A chest strap of 38 mm webbing, 3 mm thick, holds the wearer's trunk to each upright of a walking exoskeleton, and this part ties the strap to the upright. Datum is the axis of its single M5 screw, x toward the strap. The part lies on a 10 mm spacer whose top is flush with a nylon cap; the cap is flat to 19 mm from the screw. A 15 mm washer covers it. The strap's end is sewn into an eye, which should sit about 40 mm from the screw. When the wearer stands up, the strap pulls with up to 370 N, anywhere from straight along x to 45° in toward the chest. The clinician sets the part's droop by turning it. It meets sweat and bare hands, and 200 are needed a year.

The strap needs a bar to go round, and the bar needs one screw to turn on, so the anchor is a flat fan with a hole at its narrow end and a slot at its wide one. I cut it by laser from 3 mm stainless 304, which stands sweat even where the paint wears off.

The slot is 41 x 5 mm: 3 mm more than the webbing's width and 2 more than its thickness. Beyond it stands a bar 6 mm wide, its middle 41 mm from the screw. A straight pull bends the bar with 370 x 41 / 12 = 1.26 N m, or 70 MPa.

At 45° inward, 262 N bends the plate over the cap, 22 mm from the bar. There the fan is already 41 mm wide, so the stress is about 93 MPa. A narrow strip would bend at that spot. The two 5 mm webs beside the slot have more, 262 x 8 / 15 = 140 MPa, still under the steel's yield of about 200. Tumbling rounds the slot's edges, which would otherwise saw through the webbing. The 5.5 mm hole lets the plate turn to its droop before the screw is tightened.

The model, in CadQuery:

```python
"""Chest anchor."""

import cadquery as cq

CLEAR = {3: 3.4, 4: 4.5, 5: 5.5, 6: 6.6, 8: 9}  # ISO 273, medium
WEBBING_W = 38
ANCHOR_T = 3
ANCHOR_X = 41
ANCHOR_BAR = 6
ANCHOR_SLOT = (5, WEBBING_W + 3)

end, half, slot = ANCHOR_X + ANCHOR_BAR / 2, ANCHOR_SLOT[1] / 2 + 5, ANCHOR_X - (ANCHOR_BAR + ANCHOR_SLOT[0]) / 2

opening = (
    cq.Workplane("XY")
    .center(slot, 0)
    .rect(*ANCHOR_SLOT)
    .extrude(ANCHOR_T)
    .edges("|Z")
    .fillet(1.5)
)

anchor = (
    cq.Workplane("XY")
    .polyline([(-9, -8), (slot - 6, -half), (end, -half), (end, half), (slot - 6, half), (-9, 8)])
    .close()
    .extrude(ANCHOR_T)
    .edges("|Z and (not >X)")
    .fillet(6)
    .edges("|Z and >X")
    .fillet(4)
    .faces(">Z")
    .workplane(origin=(0, 0, 0))
    .hole(CLEAR[5])
    .cut(opening)
)

result = anchor
```
